- Backing for two upright ceramic electrode tubes in front of a pair of burner heads.
- Datum: top of the burner's mounting plate, midway between the heads.
- Heads: steel tubes of 62 mm, axes at x = ±33. The piece is fixed to both and to the mounting plate.
- Ceramic tubes: 14 mm, axes at x = ±25 and 43 mm in front of the heads' axes. They must rest on a flat face.
- A clamp plate presses them back. It covers heights from 15 to 49 mm and is drawn in by two M5 screws at x = ±13, height 32 mm.
- Each screw pulls with about 270 N.
- Hot, dry surroundings beside the flame tubes.
- One for each burner, 1,500 a year.

The heads' fronts are 31 mm from their axes and the backs of the ceramic tubes 36 mm, so a flat plate 5 mm thick fills the space exactly. It is laser-cut from mild steel, which welds readily to the heads.

Its width of 68 mm reaches 1 mm past the lines where it touches the two heads, at x = ±33, so both can be welded from outside. At 57 mm high it backs the clamp over its full height, with 8 mm to spare, and the ceramic isn't bent over an edge.

The two M5 holes are tapped straight through. Six turns of thread in 5 mm are ample for 270 N, and no nuts are needed in the narrow space between the heads. The top corners are rounded to 2 mm. The front face is masked when the body is painted, so that the ceramic bears on bare steel.

The part in FreeCAD (millimetres):

```python
"""Pad. y is the height above the mounting plate and z points forward, away from the heads.

The origin is midway between the heads, on the pad's back face, 31 mm in front of their axes.
FLANGE_Z and CLAMP_Z are heights above the burner's gas inlet.
"""

import FreeCAD as App
import Part
from FreeCAD import Vector

FLANGE_T = 3
FLANGE_Z = 600
FLANGE_TOP = FLANGE_Z + FLANGE_T
PAD_W, PAD_H, PAD_T = 68, 57, 5
CLAMP_PITCH = 26
CLAMP_Z = 635

pad = Part.makeBox(PAD_W, PAD_H, PAD_T, Vector(-PAD_W / 2, 0, 0))
top_corners = [
    e for e in pad.Edges
    if e.BoundBox.ZLength > PAD_T / 2 and e.CenterOfMass.y > PAD_H / 2
]
pad = pad.makeFillet(2, top_corners)

holes = [
    Part.makeCylinder(5 / 2, PAD_T + 2, Vector(x, CLAMP_Z - FLANGE_TOP, -1))  # M5
    for x in (-CLAMP_PITCH / 2, CLAMP_PITCH / 2)
]
pad = pad.cut(holes)

result = pad
Part.show(result)
```
